- Cools six 1 W LEDs in a lamp head with no fan. Take 5.5 W as the heat.
- The LED board, 95 by 64 mm, lies against its front through a 0.5 mm thermal pad. Datum: the pad's rear face, at the board's centre; x across, y up.
- Tapping screws of 2.9 mm, heads 5.5 mm across, go in from behind at (±42.5, ±27) and clamp sink, pad and board to a plastic carrier.
- Room: 96 mm wide, 68 mm high, 32 mm deep. A control board stands close beside it.
- The rear wall has upright slots, in columns 7.5 mm apart, placed evenly about x = 0 with the middle between two columns.
- With the beam level, air rises along y; with the beam down, it rises out through the slots.
- Stay under 75 °C in a 25 °C room. 8,000 a year.

Without a fan, area and open gaps do the work. Upright fins of one constant section suit an extrusion: aluminium 6063-T6, sawn to 64 mm and drilled.

The base matches the board at 95 by 64 mm and is 3 mm thick, to spread heat from six spots. Eleven fins, 17 mm high, stand 7.5 mm apart, so the gaps line up with the wall's slots. They taper from 2 to 1.4 mm and, above their small foot chamfers, leave at least 5.5 mm of air between them.

The fins' sides add up to 22 × 17 × 64 mm = 0.024 m². At 5 W/m²K, 5.5 W raises them 46 K above the air around them, which makes about 71 °C only if that air stays at 25 °C. Inside the head it gets warmer, and 4 K of warming already reaches the limit. So the estimate doesn't show that the sink stays under 75 °C, and its temperature has to be measured in the assembled head before the extrusion die is ordered. If it is too high, fins of 22 mm would cut the rise to about 36 K at the same 5 W/m²K, and still leave 7 mm to the rear wall.

The outermost fins stand at x = ±37.5. That leaves a plain strip at each side, where the screw heads seat 0.75 mm clear of the fin's foot. The total depth of 20 mm leaves 12 mm to the rear wall for the air.

CAD program (CadQuery, mm):

```python
"""Heat sink. Upright fins"""

import cadquery as cq

clear_d = 3.4
sink_screws = [(x, y) for x in (-42.5, 42.5) for y in (-27, 27)]
sink_size, sink_base = (95, 64), 3
fins, fin_pitch, fin_h, fin_root, fin_tip = 11, 7.5, 17, 2, 1.4


def sink_section():
    """Corners of the extruded profile, as (across, up from the flat face)."""
    w, top = sink_size[0] / 2, sink_base + fin_h
    fin = [(fin_root / 2 + 0.5, sink_base), (fin_root / 2, sink_base + 0.5), (fin_tip / 2, top - 0.4), (fin_tip / 2 - 0.4, top)]
    fin += [(-x, z) for x, z in fin[::-1]]
    return [(-w, 0), (w, 0), (w, sink_base), *[(((fins - 1) / 2 - k) * fin_pitch + x, z) for k in range(fins) for x, z in fin], (-w, sink_base)]


sink = (
    cq.Workplane("XZ")
    .polyline(sink_section())
    .close()
    .extrude(sink_size[1] / 2, both=True)
    .faces("<Z")
    .workplane(origin=(0, 0, 0))
    .pushPoints(sink_screws)
    .hole(clear_d)
)

result = sink
```
